Design the rod that joins piston and crank in a 4 cc two-stroke. The stroke is 16 mm, and the pins are 29 mm apart. Each end takes a pressed bush, 6.53 mm outside and 5.4 long, with an oil hole to be fed from outside. The big end turns on an 8 mm throw inside a 25 mm chamber, between a crank web and a cover 6.3 mm apart. The small end sits between piston bosses 6.2 mm apart, with 5.5 mm from the pin's centre to the crown's underside. Gas pushes with 1,020 N; at 17,000 rpm the piston and its pin pull with about 200 N. Lubrication is oil mist in the fuel. 4,000 a year; forging tools are out.

The chamber sets the eyes. Its radius of 12.5 mm less the 8 mm throw leaves 4.5, so the eyes are 8.6 mm across and pass with 0.2 mm to spare. Round a 6.5 mm bore that leaves walls of 1.05 mm. At the small end, the 200 N pull on two such walls, 5.4 mm wide, is 18 MPa.

The shank is thinned to 3 mm and narrows toward the piston, where weight costs most. Its smallest section is about 4.6 x 3 mm, which the gas load presses at 73 MPa. 7075-T6 carries both loads easily and is light.

The rod is milled from flat bar, and both bores are reamed in one set-up so that they stay parallel. A 1 mm hole through the outer end of each eye lets oil mist reach the bush. Tumbling takes off the sharp edges, where cracks would start.

The model, in FreeCAD:

```python
"""Connecting rod."""

import FreeCAD as App
import Part
from FreeCAD import Vector

ROD_L = 29
EYE_D = 8.6
EYE_W = 5.4
BUSH_D = 6.5
SHANK_L = 18
SHANK_T = 3
OIL_D = 1

Z = Vector(0, 0, 1)
eyes = [Vector(0, 0, -EYE_W / 2), Vector(0, ROD_L, -EYE_W / 2)]

outline = [(2.8, 0), (2.2, ROD_L), (-2.2, ROD_L), (-2.8, 0), (2.8, 0)]
shank = Part.Face(Part.makePolygon([Vector(x, y, -EYE_W / 2) for x, y in outline]))
shank = shank.extrude(Vector(0, 0, EYE_W))

# the seam of each eye is turned into the shank
rod = shank.multiFuse([
    Part.makeCylinder(EYE_D / 2, EYE_W, eye).rotated(eye, Z, angle)
    for eye, angle in zip(eyes, (90, -90))
]).removeSplitter()

# upright edges where the shank meets the eyes
corners = [
    e for e in rod.Edges
    if abs(e.CenterOfMass.z) < 1e-4 and 2 < e.CenterOfMass.y < ROD_L - 2
]
rod = rod.makeFillet(3.5, corners)

pockets = [
    Part.makeBox(EYE_D, SHANK_L, 2, Vector(-EYE_D / 2, (ROD_L - SHANK_L) / 2, z))
    for z in (SHANK_T / 2, -SHANK_T / 2 - 2)
]
bores = [Part.makeCylinder(BUSH_D / 2, 2 * EYE_W, eye - Z * (EYE_W / 2)) for eye in eyes]
rod = rod.cut(pockets + bores)

for y, way in ((0, -1), (ROD_L, 1)):
    oil_hole = Part.makeCylinder(OIL_D / 2, EYE_D, Vector(0, y, 0), Vector(0, way, 0))
    rod = rod.cut(oil_hole)

result = rod
Part.show(result)
```
